Six uprights join the base and the top of a glue machine's steel frame, which makes 1,200 a year. With the floor as datum, the base tubes' upper faces lie at 160 mm and the top members' undersides at 710 mm; both are 40 mm wide or more where an upright meets them. On some uprights, 40 mm rails butt against one face, centred at 260 and 610 mm. The machine and its work weigh about 2,500 N, and for safety one upright should bear all of that. The moving bridge also pushes the top sideways with up to 250 N, and sway blurs the glue line.

The distance between base and top fixes the length: 710 - 160 = 550 mm. I take square hollow section in S235, 40 x 40 x 3 mm, sawn square at both ends and welded. Its flat faces match the 40 mm neighbours and give the cross rails somewhere to land.

Weight hardly matters: 2,500 N on 421 mm² is 6 MPa. Sway is the real test. With both ends held by welds and one upright taking the whole 250 N, the top moves 250 x 550³ / (12 x 210,000 x 93,000) = 0.18 mm. Six share that force, so the frame has plenty in hand.

There are no holes, so all six are the same piece and need no marking out.

The part in FreeCAD (millimetres):

```python
"""Post, upright along z. The origin is its middle, 435 mm above the floor."""

import FreeCAD as App
import Part
from FreeCAD import Vector

CAB_BOTTOM = 105
CAB_TOP = 750
TUBE = 40
TUBE_WALL = 3
TUBE_R = 6
FOOT_PLATE_T = 15
BASE_Z, TOP_Z = CAB_BOTTOM + FOOT_PLATE_T + TUBE / 2, CAB_TOP - TUBE / 2
POST_L = TOP_Z - BASE_Z - TUBE


def prism(size, length, radius):
    """Square bar along z about its middle, with rounded long edges."""
    bar = Part.makeBox(size, size, length, Vector(-size / 2, -size / 2, -length / 2))
    long_edges = [e for e in bar.Edges if abs(e.CenterOfMass.z) < 0.001]
    return bar.makeFillet(radius, long_edges)


def tube(length):
    """Hollow section about its middle."""
    outside = prism(TUBE, length, TUBE_R)
    inside = prism(TUBE - 2 * TUBE_WALL, length, TUBE_R - TUBE_WALL)
    return outside.cut(inside)


result = tube(POST_L)
Part.show(result)
```
